Wheel arms, springs and idler of a crawler's track need a support on their outer side. It goes on after them, from outside. Positions in mm: x to the rear from the machine's middle, z from the ground.

- M5 screws into spacers: (-50, 117), (47, 117), (144, 117), (-102, 80), (82, 80), (-62, 80), (42, 80); into spring seats: x -126, 15, 156 at z 100.
- 7 mm spigots: x -156, -15, 126 at z 76 and at z 91; also (163, 84) and (-159, 124).
- Idler, 78 across: M6 axle screw, 15 each way from (-194, 97). The track's teeth run on its rim.
- Sprocket, 74 across, at (205, 105). It reaches 1 mm into this part's plane and must come off with this part in place.
- A tensioning bolt along x at z 112, its head near x -86 in the working setting, needs a spanner from outside.
- Stones, mud; 200 a year.

The arms' journals need a second bearing point in line with the first, and sprocket and tensioner must stay within reach. A flat plate with two cut-outs does both. It is laser-cut from 3 mm 6061-T6 and powder coated, with the eight 7 mm holes reamed in the jig that also serves the opposite plate.

At the rear an arc of 40 mm radius about the sprocket's axis bites into the edge. It clears the teeth by 3 mm and lets the sprocket slide out sideways.

A notch, open at the top, runs from x -143 to -60 and down to z 107. The bolt's head lies in it at every setting. With the idler drawn fully back to put the track on, the head stands at x -73 to -69. A notch that ended at x -78 would do for the working setting, but would leave the head 5 to 9 mm behind the plate here, where no spanner reaches it from outside. The middle gets no weaker section by the longer notch: the 41 mm under the notch lose one 5.5 mm hole there, as they already do at the front seat. Between the notch and the front seat's hole 4 mm of metal remains, and 7 mm between its rear end and the screw hole at x -50.

The front is an arc of 37 mm radius about the idler's rearmost place, so the track clears it at every setting. A slot of 36 × 6.6 mm gives the axle screw its 30 mm.

The model, in CadQuery:

```python
"""Outer plate, drawn flat: x is the brief's x, y is the brief's z, and the thickness goes up from z = 0."""

from math import acos, atan2, cos, degrees, dist, radians, sin
import cadquery as cq

PLATE = 3
CLEARANCE = {3: 3.4, 4: 4.5, 5: 5.5, 6: 6.6}
SPROCKET_AT = (205, 105)
IDLER_AT, IDLER_DIAMETER, IDLER_TRAVEL = (-194, 97), 78, 15
FRAME_TOP, FRAME_BOTTOM, FRAME_NOSE_END, FRAME_REAR, FRAME_CORNER = 130, 66, -148, 174, 4
NOSE_RADIUS = IDLER_DIAMETER / 2 - 2
FRAME_NOSE = (IDLER_AT[0] + IDLER_TRAVEL, IDLER_AT[1])  # the idler's rearmost place: the track clears the plates at every setting
NOTCH_FROM, NOTCH_TO, NOTCH_Z = -143, -60, 107  # a spanner reaches the tensioning bolt's head at every setting
SPROCKET_ROOM = 40
STATIONS = [15 + k * 141 for k in (-1, 0, 1)]  # x of each spring
SPRING_ARM, PIVOT_Z, SEAT_Z = 30, 76, 100
STOP_RADIUS = 15
PIVOTS = [(x - SPRING_ARM, PIVOT_Z) for x in STATIONS]
SEATS = [(x, SEAT_Z) for x in STATIONS]
GUIDE_PIN, BUMP_PIN = (-159, 124), (163, 84)
PINS = [(x, z + STOP_RADIUS) for x, z in PIVOTS] + [BUMP_PIN]
MOUNTS = [(47 + k * 97, 117) for k in (-1, 0, 1)] + [(-102, 80), (82, 80)]  # spacers that are screwed on to the hull's studs
TIES = [(-62, 80), (42, 80)]
PIN_SPIGOT = 7


def polar(radius, angle, centre=(0, 0)):
    return centre[0] + radius * cos(radians(angle)), centre[1] + radius * sin(radians(angle))


def tangents(circles):
    """For circles (x, y, r) in anticlockwise order: the outward normal of the straight that leaves each."""
    return [degrees(atan2(b[1] - a[1], b[0] - a[0]) - acos((a[2] - b[2]) / dist(a[:2], b[:2]))) for a, b in zip(circles, circles[1:] + circles[:1])]


def belted(circles):
    """The outline of a band that is drawn tight round the circles."""
    normals = tangents(circles)
    x, y, r = circles[0]
    outline = cq.Workplane("XY").moveTo(*polar(r, normals[-1], (x, y)))
    for k, (x, y, r) in enumerate(circles):
        ahead = circles[(k + 1) % len(circles)]
        middle = normals[k - 1] + (normals[k] - normals[k - 1]) % 360 / 2
        outline = outline.threePointArc(polar(r, middle, (x, y)), polar(r, normals[k], (x, y)))
        outline = outline.lineTo(*polar(ahead[2], normals[k], ahead))
    return outline.close()


nose = belted([
    (*FRAME_NOSE, NOSE_RADIUS),
    (FRAME_NOSE_END, FRAME_BOTTOM + FRAME_CORNER, FRAME_CORNER),
    (FRAME_NOSE_END, FRAME_TOP - FRAME_CORNER, FRAME_CORNER),
]).extrude(PLATE)

notch = [(NOTCH_TO, FRAME_TOP), (NOTCH_TO, NOTCH_Z), (NOTCH_FROM, NOTCH_Z), (NOTCH_FROM, FRAME_TOP)]
plate = (
    cq.Workplane("XY")
    .polyline([
        (FRAME_NOSE_END, FRAME_BOTTOM),
        (FRAME_REAR, FRAME_BOTTOM),
        (FRAME_REAR, FRAME_TOP),
        *notch,
        (FRAME_NOSE_END, FRAME_TOP),
    ])
    .close()
    .extrude(PLATE)
    .edges("|Z and (not <X)")
    .fillet(FRAME_CORNER)
    .union(nose)
)

result = (
    plate.faces(">Z")
    .workplane(origin=(0, 0, 0))
    .pushPoints([IDLER_AT])
    .slot2D(2 * IDLER_TRAVEL + 6, CLEARANCE[6])
    .cutThruAll()
    .pushPoints(PIVOTS + PINS + [GUIDE_PIN])
    .hole(PIN_SPIGOT)
    .pushPoints(SEATS + MOUNTS + TIES)
    .hole(CLEARANCE[5])
    .pushPoints([SPROCKET_AT])
    .circle(SPROCKET_ROOM)
    .cutThruAll()
)
```
